On top of a cleanroom robot's forearm we need an enclosure for a valve terminal and a cable coupler. Datum is the centre of its floor; x points along the arm, y to the left.

It sits on four bosses with M8 threads at x = -150 and 10, y = ±40 mm, which hold its floor at least 7 mm clear of the arm. The valve terminal is 140 x 56 mm and 100 mm high, with M5 screws 120 mm apart. The coupler is 120 x 54 mm and 80 mm high, with M5 screws 100 mm apart. Three conduits, with bushes for 54 mm holes, come in from behind, from the right and from the front. Motor leads leave on the left through two bushes for 40 mm holes, and are clamped there by an M10 stud. An earth lug needs an M6 stud.

Room: 420 x 150 x 130 mm. It is wiped with alcohol, shaken by the arm, and opened for service. 300 a year.

At 300 a year, folded sheet needs no tool of its own. I use 2 mm 304 stainless, which stands wiping without paint.

The box is an open tray, 380 x 130 x 116 mm. Coupler and terminal stand one behind the other along the arm, so each can be unplugged from above. The terminal's top reaches 102 mm above the datum and stays 14 mm below the rim.

All conduit and lead holes have their centres 56 mm up. A 54 mm hole then ends 33 mm below the rim, which leaves a band for a lid's skirt.

Screws into 2 mm sheet would strip, so eight M5 clinch nuts hold the lid, the terminal and the coupler. The earth stud is pressed in too. The laser cuts the large holes in the flat; those for the nuts and the stud are drilled after folding.

The folded corners keep slits of 0.4 mm, each with a bend relief 4 mm square and 5 mm high at its foot. Both are closed with sealant.

The model, in CadQuery:

```python
"""Valve box."""

import cadquery as cq

CLEAR = {3: 3.4, 4: 4.5, 5: 5.5, 6: 6.6, 8: 9, 10: 11, 12: 13.5, 16: 17.5, 24: 25}
SHEET = 2                            # thickness of the sheet
CLINCH = {4: (5.4, 7.9), 5: (6.4, 8.7)}                # self-clinching nuts: hole, body
CORNER_GAP = 0.3
VALVE_BOX, VALVE_BOX_AT = (380, 130, 116), (510, 0, 83)
VALVE_BOX_FEET = [(x, y) for x in (360, 520) for y in (-40, 40)]


def channel(plane, across, along, high):
    """A floor with two walls folded up, its profile drawn on that plane."""
    bend = 2 * SHEET
    return (
        cq.Workplane(plane)
        .moveTo(-across / 2, high)
        .lineTo(-across / 2, bend)
        .tangentArcPoint((bend, -bend))
        .lineTo(across / 2 - bend, 0)
        .tangentArcPoint((bend, bend))
        .lineTo(across / 2, high)
        .lineTo(across / 2 - SHEET, high)
        .lineTo(across / 2 - SHEET, bend)
        .tangentArcPoint((-SHEET, -SHEET))
        .lineTo(bend - across / 2, SHEET)
        .tangentArcPoint((-SHEET, SHEET))
        .lineTo(SHEET - across / 2, high)
        .close()
        .extrude(along / 2 - bend, both=True)
    )


def tray(long, wide, high):
    """A floor on z = 0 with four walls folded up; sizes are outside ones."""
    bend = 2 * SHEET
    above_bend = cq.Workplane("XY", origin=(0, 0, bend + 1))
    short_walls = (
        above_bend.rarray(long - SHEET, 1, 2, 1)
        .rect(SHEET, wide - 2 * (SHEET + CORNER_GAP))
        .extrude(high - bend - 1)
    )
    long_walls = (
        above_bend.rarray(1, wide - SHEET, 1, 2)
        .rect(long - 2 * (SHEET + CORNER_GAP), SHEET)
        .extrude(high - bend - 1)
    )
    return (
        channel("XZ", long, wide, high)
        .union(channel("YZ", wide, long, high))
        .union(short_walls)
        .union(long_walls)
    )


def pins(plane, origin, points, d, reach=SHEET + 1):
    """Cylinders for cutting holes, that far each way from the plane."""
    return cq.Workplane(plane, origin=origin).pushPoints(points).circle(d / 2).extrude(reach, both=True)


WAY_Z = 56
GROMMET_HOLE, LEAD_HOLE = 54, 40
AT_VALVES = (100, -30)
VALVE_SCREWS = [(AT_VALVES[0] + x, AT_VALVES[1]) for x in (-60, 60)]
AT_COUPLER, COUPLER = (-70, 22), (80, 50, 76)                  # where the harness is plugged to the forearm's leads
COUPLER_SCREWS = [(AT_COUPLER[0] + k * (COUPLER[0] / 2 + 10), AT_COUPLER[1]) for k in (-1, 1)]
VALVE_STUD = (-172, 0)
STUD_M = 6

long, wide, high = VALVE_BOX
floor = (0, 0, 0)
left, right = (-long / 2, 0, 0), (long / 2, 0, 0)
front, back = (0, -wide / 2, 0), (0, wide / 2, 0)
feet = [(x - VALVE_BOX_AT[0], y - VALVE_BOX_AT[1]) for x, y in VALVE_BOX_FEET]
lid_screws = [(j * wide / 4, high - 11) for j in (-1, 1)]

result = (
    tray(*VALVE_BOX)
    # feet, grommets, leads and the lead clamp
    .cut(pins("XY", floor, feet, CLEAR[8]))
    .cut(pins("YZ", left, [(21, WAY_Z)], GROMMET_HOLE))
    .cut(pins("XZ", front, [(-120, WAY_Z)], GROMMET_HOLE))
    .cut(pins("YZ", right, [(-26, WAY_Z)], GROMMET_HOLE))
    .cut(pins("XZ", back, [(70, WAY_Z), (125, WAY_Z)], LEAD_HOLE))
    .cut(pins("XZ", back, [(-150, WAY_Z)], CLEAR[10]))
    # clinch nuts
    .cut(pins("YZ", left, lid_screws, CLINCH[5][0]))
    .cut(pins("YZ", right, lid_screws, CLINCH[5][0]))
    .cut(pins("XY", floor, VALVE_SCREWS + COUPLER_SCREWS, CLINCH[5][0]))
    # earth stud
    .cut(pins("XY", floor, [VALVE_STUD], STUD_M))
)
```
